A drone's hollow arm carries cables and must breathe as temperature and height change. It does so through a hole in its side, whose raw edge needs covering.

- The arm is a tube, 60 mm outside with a 3 mm wall. The hole is 18 mm across, square to the tube's axis; its centre is the datum.
- Leave at least 12 mm clear for air.
- Reach no more than 3 mm past the tube's inner wall, where cables lie.
- The next fittings on the tube are 42 mm away on one side and 125 mm on the other.
- No load but vibration; rain and sun.
- 240 a year.

Nothing pulls on this ring, but its underside has to follow a 60 mm tube. Sintered PA12 gives that curve without a tool, which suits 240 a year.

The ring is 38 mm across, so a 10 mm land surrounds the hole for the glue. The land is curved to 30.15 mm radius, which leaves 0.15 mm for epoxy. A 17.6 mm spigot drops into the 18 mm hole and centres the ring while the bond sets. It also covers the hole's raw edge. The wall curves, so a spigot that reached only 1 mm past the tube's inner wall would stop 0.5 mm short of the hole's inner edge on the two sides round the tube, and leave it bare where a cable can rub on it. This one is 1.5 mm longer: it passes that edge by about 1 mm on those sides, and reaches 2.5 mm past the inner wall at most, within the 3 mm allowed. The bore is 14 mm. The ring stands 4 mm proud of the tube, with a 3 mm round on its outer edge so that nothing catches there.

The part in build123d (millimetres):

```python
"""Vent ring. Lets the arm breathe; its axis is z, and the tube runs along x. The origin lies on the tube's axis, 30 mm below the hole's centre in the tube's outer face."""

from build123d import *

BOND = 0.3  # room for the epoxy on the diameter of bonded tubes
TUBE_D = 60
VENT_D = 38
VENT_HOLE = 18
UP = (Align.CENTER, Align.CENTER, Align.MIN)
ALONG_X = (0, 90, 0)
CUT = Mode.SUBTRACT

with BuildPart() as ring:
    Cylinder(VENT_D / 2, TUBE_D / 2 + 4, align=UP)
    fillet(ring.edges().sort_by(Axis.Z)[-1], 3)
    Cylinder(TUBE_D / 2 + BOND / 2, VENT_D, rotation=ALONG_X, mode=CUT)
    with Locations((0, 0, TUBE_D / 2 - 5.5)):  # past the hole's inner edge all round
        Cylinder(VENT_HOLE / 2 - 0.2, 7.5, align=UP)
    Hole(VENT_HOLE / 2 - 2)

result = ring.part
```
